This is the floor of a grapple's fixed head; walls are welded on its top, and a slewing ring hangs below. From the ring's axis: the outer race is 588 mm across, 510 in the bore and 44 high, with twenty 17.5 holes on 560 for M16 by 65 screws put in from below. A motor stands on top 165 mm to the front (pilot 82.55, two M12 at 106.4), and an oil spindle with a 98 mm neck and four M10 on 118 passes the centre. Grease must reach gear teeth at radius 201 to 215 from a port outside the side wall, whose outer face is at 207. A cover on two M8 screws, 62 apart from front to back, shuts the port. The ring tilts with up to 145 kNm, in dust and rain. 150 are needed a year.

The worst ring screw pulls 4 × 145 / (20 × 0.56) = 52 kN, so thread length sets the thickness. A 65 mm screw less the 44 mm race leaves 21 mm, or 1.3 diameters. The disc is 22 mm thick at the ring, so the tips stay 1 mm under its top.

A pilot 509.9 across and 3 high centres the race. With it the height is 25 mm, a stock plate. Outside the ring the disc is stepped to 14 mm, and its front corners are filled out to a width of 408 mm.

S355 welds readily to the walls. The outline is laser-cut; seat, bores and threads are cut after welding, so that distortion does not reach them.

The grease port, 30 across, stands 234 from the axis, clear of the wall. A pocket under a 9 mm roof leads from it inward to radius 193, over the teeth.

The model, in CadQuery:

```python
"""Base disc."""

import math
import cadquery as cq

PLAY = 0.1
BASE_T = 22
BASE_D = 610
BASE_RIM = 14
BASE_PILOT = 3
BASE_LEAD_IN = 0.5  # on the pilot, and in the outer race that it centres
LOBE_X, LOBE_Y, LOBE_R = 204, 277, 20
GREASE_X = 234
GREASE_D = 30
GREASE_BOLT = 8
GREASE_SPAN = 62
GREASE_REACH, GREASE_ROOF = 26, 9  # a pocket under the disc leads from the port over the ring's teeth
RING_D = 588
RING_BORE = 510
RING_PCD = 560
RING_BOLT = 16
RING_BOLTS = 20
MODULE = 6
RING_TEETH = 68
PINION_TEETH = 13
MOTOR_Y = -MODULE * (RING_TEETH - PINION_TEETH) / 2
MOTOR_PILOT = 82.55
MOTOR_BOLT = 12
MOTOR_SPAN = 106.4
SPINDLE_NECK = 98
SPINDLE_PCD = 118
SPINDLE_BOLT = 10


def polar(radius, angle, centre=(0, 0)):
    return centre[0] + radius * math.cos(math.radians(angle)), centre[1] + radius * math.sin(math.radians(angle))


def row(count, spacing):
    return [(k - (count - 1) / 2) * spacing for k in range(count)]


def circle_of(count, diameter, start=0.0):
    return [polar(diameter / 2, start + 360 * k / count) for k in range(count)]


RING_HOLES = circle_of(RING_BOLTS, RING_PCD)
MOTOR_HOLES = [(x, MOTOR_Y) for x in row(2, MOTOR_SPAN)]
SPINDLE_HOLES = circle_of(4, SPINDLE_PCD, 45)
GREASE_HOLES = [(GREASE_X, y) for y in row(2, GREASE_SPAN)]

lobe = (
    cq.Workplane("XY")
    .box(2 * LOBE_X, LOBE_Y, BASE_RIM, centered=(True, False, False))
    .edges("|Z")
    .fillet(LOBE_R)
    .translate((0, -LOBE_Y, -BASE_RIM))
)

# centres the outer race
pilot = (
    cq.Workplane("XY")
    .circle((RING_BORE - PLAY) / 2)
    .extrude(-BASE_T - BASE_PILOT)
    .faces("<Z")
    .edges()
    .chamfer(BASE_LEAD_IN)
)

grease_pocket = (
    cq.Workplane("XY", origin=(GREASE_X - GREASE_REACH / 2, 0, -GREASE_ROOF))
    .slot2D(GREASE_REACH + GREASE_D, GREASE_D)
    .extrude(-BASE_T)
)

disc = (
    cq.Workplane("XY")
    .circle(BASE_D / 2)
    .extrude(-BASE_RIM)
    .union(lobe)
    .union(cq.Workplane("XY").circle(RING_D / 2).extrude(-BASE_T))
    .union(pilot)
    .pushPoints([(0, 0)])
    .hole(SPINDLE_NECK)
    .pushPoints([(0, MOTOR_Y)])
    .hole(MOTOR_PILOT)
    .pushPoints([(GREASE_X, 0)])
    .hole(GREASE_D)
    .cut(grease_pocket)
)

for d, places in ((RING_BOLT, RING_HOLES), (MOTOR_BOLT, MOTOR_HOLES), (SPINDLE_BOLT, SPINDLE_HOLES), (GREASE_BOLT, GREASE_HOLES)):
    disc = disc.pushPoints(places).hole(d)

result = disc
```
